Two belt drives stand on the outside of a ladling robot's turret and need a guard against fingers and metal splashes that comes off for belt changes. They sit on an upright plate 600 mm wide, 681 high and 12 thick, with its upper corners cut by 50 mm, and the pulleys reach 58.5 mm out from its face; M5 threads in both side edges lie 18, 163, 308 and 468 mm above its foot. Just under the plate the turret's 12 mm floor bulges out as a disc of 230 mm radius, centred 172 mm behind the plate's outer face and 200 mm from one side edge, and the guard should close down to the floor's underside and stay within 100 mm of the plate; plan for 40 a year.

A tray folded from one sheet guards the front and all the edges, and needs no press tool. I use 1.5 mm DC01, laser-cut, folded and painted; steel stands up to a splash of aluminium.

The inside follows the plate's outline, including the cut corners, so the side flanges lap over the plate's edges. Eight 5.5 mm holes in them meet the M5 threads, and the cover comes off without touching the drives. Side and top flanges are 97 mm deep and reach 2 mm past the plate's back. The tray is 601 mm wide inside, on a plate of 600 mm: the paint on both takes up about 0.3 mm, so a tray of 600 mm would bind. Its side and top flanges stand 0.5 mm off the plate's edges, and those at the cut corners 0.7 mm.

The front sheet's inner face stands 81.5 mm out from the plate, 23 mm clear of the pulleys. The bottom flange closes the gap under the plate. It has an arc of 231 mm radius cut out, which leaves 1 mm round the bulging floor.

The part in CadQuery (millimetres):

```python
"""Belt cover, lying on its front sheet: x = 0 is the centre of the floor's bulge, y = 0 the floor's underside, 12 below the plate's foot, and z runs back toward the plate.

The turret's sizes below are heights above the ground, or distances from the bulge's centre."""

import math
import cadquery as cq

CLEAR = {3: 3.4, 4: 4.5, 5: 5.5, 6: 6.6, 8: 9, 10: 11, 12: 13.5, 16: 17.5}
NECK_D = 460
FRAME_GAP = 1  # round a sheet or plate that is screwed into the welded frame
FLOOR_Z = 850
RIGHT = 160
FRONT = -200
REAR = 400
PLATE_T = 12
PLATE_TOP = 1543
PLATE_CORNER = 50
COVER_T, BELT_COVER_X, COVER_ROWS = 1.5, 255, (880, 1025, 1170, 1330)
COVER_PLAY = 0.5  # at each side and at the top, so that the painted cover goes over the painted plate


def flange(start, end, height, t, radius):
    """Folds a flange up from the edge start-end of a sheet that lies on z = 0, to the left of that edge."""
    along = end - start
    outer, s = radius + t, math.sqrt(0.5)
    return (
        cq.Workplane(cq.Plane(start, cq.Vector(along.y, -along.x, 0), along * -1))
        .moveTo(0, 0)
        .threePointArc((outer * s, outer * (1 - s)), (outer, outer))
        .lineTo(outer, height)
        .lineTo(radius, height)
        .lineTo(radius, outer)
        .threePointArc((radius * s, outer - radius * s), (0, t))
        .close()
        .extrude(-along.Length)
    )


def cut_corner_outline(foot, top, corner, play=0):
    """Seen along x: the turret's width, with its upper corners cut. Play moves the sides and the top outward."""
    front, rear, top = FRONT - play, REAR + play, top + play
    return [(front, foot), (front, top - corner), (front + corner, top), (rear - corner, top), (rear, top - corner), (rear, foot)]


def tray(corners, depths):
    """A cover folded from one sheet. The corners run anticlockwise round its inside; each edge has a flange of that depth, or none."""
    t, spots = COVER_T, [cq.Vector(x, y, 0) for x, y in corners]
    ways = [(b - a).normalized() for a, b in zip(spots, spots[1:] + spots[:1])]
    lefts = [cq.Vector(-way.y, way.x, 0) for way in ways]
    face = [spot + (lefts[k - 1] + lefts[k]) * (t / (1 + lefts[k - 1].dot(lefts[k]))) for k, spot in enumerate(spots)]
    body = cq.Workplane("XY").polyline([(corner.x, corner.y) for corner in face]).close().extrude(t)
    for k, depth in enumerate(depths):
        if depth:
            n = (k + 1) % len(spots)
            length = (spots[n] - spots[k]).Length
            body = body.union(flange(face[k] + ways[k] * t, face[n] - ways[k] * t, depth, t, t))
            middle = (spots[k] + spots[n]) * 0.5 + cq.Vector(0, 0, 2 * t)
            wall = (  # closes the corners
                cq.Workplane(cq.Plane(middle, ways[k], cq.Vector(0, 0, 1)))
                .center(0, -t / 2)
                .rect(length - 0.4, t)
                .extrude(depth - 2 * t)
            )
            body = body.union(wall)
    return body


depth = BELT_COVER_X - RIGHT
cover = tray(
    [(-y, z) for y, z in cut_corner_outline(COVER_T, PLATE_TOP - FLOOR_Z, PLATE_CORNER, COVER_PLAY)],
    [depth + 2] * 5 + [depth - FRAME_GAP],
)

# clears the floor's bulge
bulge = cq.Workplane("XZ", origin=(0, 0, BELT_COVER_X)).circle((NECK_D + 2) / 2).extrude(-COVER_T)

cover_holes = (
    cq.Workplane("YZ")
    .pushPoints([(row - FLOOR_Z, depth - PLATE_T / 2) for row in COVER_ROWS])
    .circle(CLEAR[5] / 2)
    .extrude(REAR + 10, both=True)
)

result = cover.cut(bulge).cut(cover_holes)
```
